This is one sloping side of a litter hopper; the same piece, turned round, serves the other side. From the hopper's middle, at the height of its feet, two M6 bolts hold it on posts 135 mm out and 140 mm fore and aft. A 25 mm rail runs past outside, centred 310 mm out and 122 mm up. A ledge for the wire floor is riveted on at the middle and 100 mm either side, with its shelf 60 mm up. The end walls stand 150 mm behind and 176 mm ahead of the middle, on brackets with rivets 110 and 136 mm from the middle. The floor carries 70 N of wet litter in all. Hands reach over the top edge. Two a year.

Litter should slide to the floor by itself, so the side leans out at 45 degrees. The rail decides where the slope starts: a bend 167 mm out carries the sheet over the tube with about 1 mm to spare.

I use 2 mm aluminium 5052, which resists salt and takes the tight fold at the top. Half the litter, 35 N, acts about 85 mm outside the bolts. That is 3,000 N·mm on 364 × 2 mm, or 12 MPa, so stiffness matters more than strength.

The top edge is folded back on itself by 22 mm. Hands reaching in then meet a round edge, and the long free side no longer flutters. The fold turns inward, so its cut edge faces down the slope, 4 mm off the sheet, where a hand coming out can rub on it. All cut edges are therefore brushed before bending, to a break of 0.2 to 0.5 mm. The 364 mm length covers both end walls. Every hole is mirrored about the middle, so one drawing does for both sides although the end walls stand unevenly. It is laser-cut, brushed, bent and powder-coated.

CAD program (FreeCAD, mm):

```python
"""Hopper flap."""

import math
import FreeCAD as App
import Part
from FreeCAD import Vector

SIDES = {-1: "right", 1: "left"}
RAIL_Y = 135
HOPPER_LENGTH = 364
HOPPER_FOOT_Z = 350
HOPPER_TOP_Z = 545
HOPPER_T = 2
HOPPER_FLARE = 45
HOPPER_HEM = 22
HOPPER_KNEE_Y = 167  # the flaps pass just over the rails
HOPPER_POST_X = 140
MESH_Z = 420
MESH_FRAME = (3, 8)
BRACKET_UPS = (32, 168)
BRACKET_FLAP_XS = (110, 136)


def sin(angle):
    return math.sin(math.radians(angle))


def tan(angle):
    return math.tan(math.radians(angle))


def pos(x, y, z):
    return App.Placement(Vector(x, y, z), App.Rotation())


def pierce(places, d, depth):
    """Holes from each place inward."""
    hole = Part.makeCylinder(d / 2, depth + 1, Vector(0, 0, -depth - 0.5))
    return [hole.transformed(place.toMatrix()) for place in places]


def bent(y, z, angle, t):
    """The plane of a flange bent up from the edge at y of a level sheet with its underside at z: x along the bend from its middle, y away from it."""
    high = 2 * t  # the inner radius is t
    return pos(0, y, z + high) * App.Placement(Vector(), App.Rotation(Vector(1, 0, 0), angle)) * pos(0, 0, -high)


FLAP = bent(HOPPER_KNEE_Y, 0, HOPPER_FLARE, HOPPER_T)
FLAP_INSIDE = FLAP * pos(0, 0, HOPPER_T)


def flap_y(z):
    """Half the hopper's inner width at this height above the ground, which lies 350 mm below the hopper's feet."""
    return FLAP_INSIDE.Base.y + (z - HOPPER_FOOT_Z - FLAP_INSIDE.Base.z) / tan(HOPPER_FLARE)


LEDGE_FLOOR_Z = MESH_Z - MESH_FRAME[1] - HOPPER_FOOT_Z - HOPPER_T
LEDGE_KNEE_Y = flap_y(MESH_Z - MESH_FRAME[1] - HOPPER_T) - 2 * HOPPER_T * tan(HOPPER_FLARE / 2)
LEDGE_RIVETS = [bent(LEDGE_KNEE_Y, LEDGE_FLOOR_Z, HOPPER_FLARE, HOPPER_T) * pos(x, 14, HOPPER_T) for x in (-100, 0, 100)]
FLAP_RIVETS = [FLAP_INSIDE * pos(a * x, up, HOPPER_T) for a in SIDES for x in BRACKET_FLAP_XS for up in BRACKET_UPS]

length = (HOPPER_TOP_Z - HOPPER_FOOT_Z) / sin(HOPPER_FLARE) - 6
mid_bend = bent(HOPPER_KNEE_Y, 0, HOPPER_FLARE / 2, HOPPER_T)


def at(y, z, plane=App.Placement()):
    """A point of the section at the flap's -x end."""
    return plane.multVec(Vector(-HOPPER_LENGTH / 2, y, z))


def line(a, b):
    return Part.LineSegment(a, b).toShape()


def arc(a, b, c):
    return Part.Arc(a, b, c).toShape()


t = HOPPER_T
foot_outer, foot_inner = at(RAIL_Y - 14, 0), at(RAIL_Y - 14, t)
knee_outer, knee_inner = at(HOPPER_KNEE_Y, 0), at(HOPPER_KNEE_Y, t)
flap_outer, flap_inner = at(0, 0, FLAP), at(0, t, FLAP)
top_outer, top_inner = at(length, 0, FLAP), at(length, t, FLAP)
hem_outer, hem_inner = at(length, 4 * t, FLAP), at(length, 3 * t, FLAP)
end_outer, end_inner = at(length - HOPPER_HEM, 4 * t, FLAP), at(length - HOPPER_HEM, 3 * t, FLAP)

section = Part.Wire([
    line(foot_outer, knee_outer),
    arc(knee_outer, at(0, 0, mid_bend), flap_outer),
    line(flap_outer, top_outer),
    arc(top_outer, at(length + 2 * t, 2 * t, FLAP), hem_outer),
    line(hem_outer, end_outer),
    line(end_outer, end_inner),
    line(end_inner, hem_inner),
    arc(hem_inner, at(length + t, 2 * t, FLAP), top_inner),
    line(top_inner, flap_inner),
    arc(flap_inner, at(0, t, mid_bend), knee_inner),
    line(knee_inner, foot_inner),
    line(foot_inner, foot_outer),
])
flap = Part.Face(section).extrude(Vector(HOPPER_LENGTH, 0, 0))

holes = pierce([pos(s * HOPPER_POST_X, RAIL_Y, HOPPER_T) for s in SIDES], 6.6, HOPPER_T)
holes += pierce(LEDGE_RIVETS + FLAP_RIVETS, 4.2, 2 * HOPPER_T)

result = flap.cut(holes)
Part.show(result)
```
